After a trip, each pole's handle in a circuit breaker has to fall back to off by itself, and this spring drives it. It sits round the handle's axle, over bosses 4 mm in diameter, in a space 3.8 mm wide between the case's left wall and the handle, and must stay within 6 mm of the axis. A fixed rest next to the wall has its top 2.7 mm below the axis and lies 3.5 to 5 mm behind it. At off, a 1.5 mm peg on the handle has its underside 2.7 mm above the axis, 3.4 mm behind it; switching on carries the peg 80 degrees round, backward and down. The spring must still push at off, yet the four together may add only about 3 N at the bar, 13 mm from the axis, so each may give 3 × 13 / 4 = 10 N mm at most. It works 4,000 times; make 800,000 a year.

The torque is small and the space is only 3.8 mm wide, which suits a torsion spring coiled from 0.4 mm spring steel wire.

At off it has 5.5 turns of 5 mm mean diameter, wound left hand so that the peg closes the coil. The half turn brings both 5 mm legs out to the rear, one on the rest and one under the peg. At 0.5 mm pitch the turns stay 0.1 mm apart, and the coil takes 3.15 mm of the width.

The rate is 206,000 × 0.4⁴ / (64 × 5 × 5.5) = 3.0 N mm per radian. Fitted with 90 degrees of wind-up, the spring gives 4.7 N mm at off. A spring coiled to the shape that it has at off would not push there. It is therefore coiled, and modelled, with 5.25 turns of 5.24 mm mean diameter at 0.52 mm pitch and its legs 90 degrees apart, so that the upper leg stands straight up until the peg holds it down. The swing brings the wind-up to 170 degrees and the torque to 8.9 N mm, inside the 10 allowed. The bending stress is then 32 × 8.9 / (π × 0.4³) = about 1,400 N/mm², which hard-drawn wire this thin can take.

Switching on shrinks the inside from 4.6 to about 4.4 mm, still free of the 4 mm bosses.

The model, in FreeCAD:

```python
"""Return spring. Wound left hand: one leg lies on the base's rest, the handle's peg winds the other up.

Drawn free, as it is coiled; fitted at off, it is wound up 90 degrees.
z runs along the handle's axis, from 0.3 mm off the left wall toward the handle; +x is down, +y to the rear.
"""

import FreeCAD as App
import Part
from FreeCAD import Vector

RETURN_WIRE = 0.4
RETURN_R = 2.5
RETURN_TURNS = 5.5
RETURN_PITCH = 0.5
RETURN_LEG = 5
RETURN_WIND_UP = 90  # at off, where the radius, turns and pitch above hold


def coiled(wire, radius, pitch, turns, lead):
    """A right-hand coil about z that starts on +x; both ends go straight on, the first along the lead."""
    arcs = round(4 * turns)
    quarter = Part.makeHelix(pitch, pitch / 4, radius).Edges[0]
    edges = []
    for k in range(arcs):
        edge = quarter.rotated(Vector(0, 0, 0), Vector(0, 0, 1), 90 * k)
        edges.append(edge.translated(Vector(0, 0, k * pitch / 4)))
    helix = Part.Wire(edges)

    start = Vector(radius, 0, 0)
    section = Part.Wire(Part.Circle(start, Vector(0, 1, 0), wire / 2).toShape())
    coil = helix.makePipeShell([section], True, True)

    first = Part.makeCylinder(wire / 2, lead.Length, start, lead)
    last = first.rotated(Vector(0, 0, pitch * turns / 2), Vector(1, 0, 0), 180)
    last = last.rotated(Vector(0, 0, 0), Vector(0, 0, 1), 360 * turns)
    # the swept end is flat only to some 1e-6 mm, so the fuse needs a tolerance
    return coil.fuse([first, last], 1e-4)


lead = Vector(0, -RETURN_LEG, 0)

# Unwinding keeps the wire's length and the coil's width, so radius and pitch grow as the turns fall
free_turns = RETURN_TURNS - RETURN_WIND_UP / 360
growth = RETURN_TURNS / free_turns

result = coiled(RETURN_WIRE, RETURN_R * growth, RETURN_PITCH * growth, free_turns, lead).mirror(Vector(0, 0, 0), Vector(0, 1, 0))
Part.show(result)
```
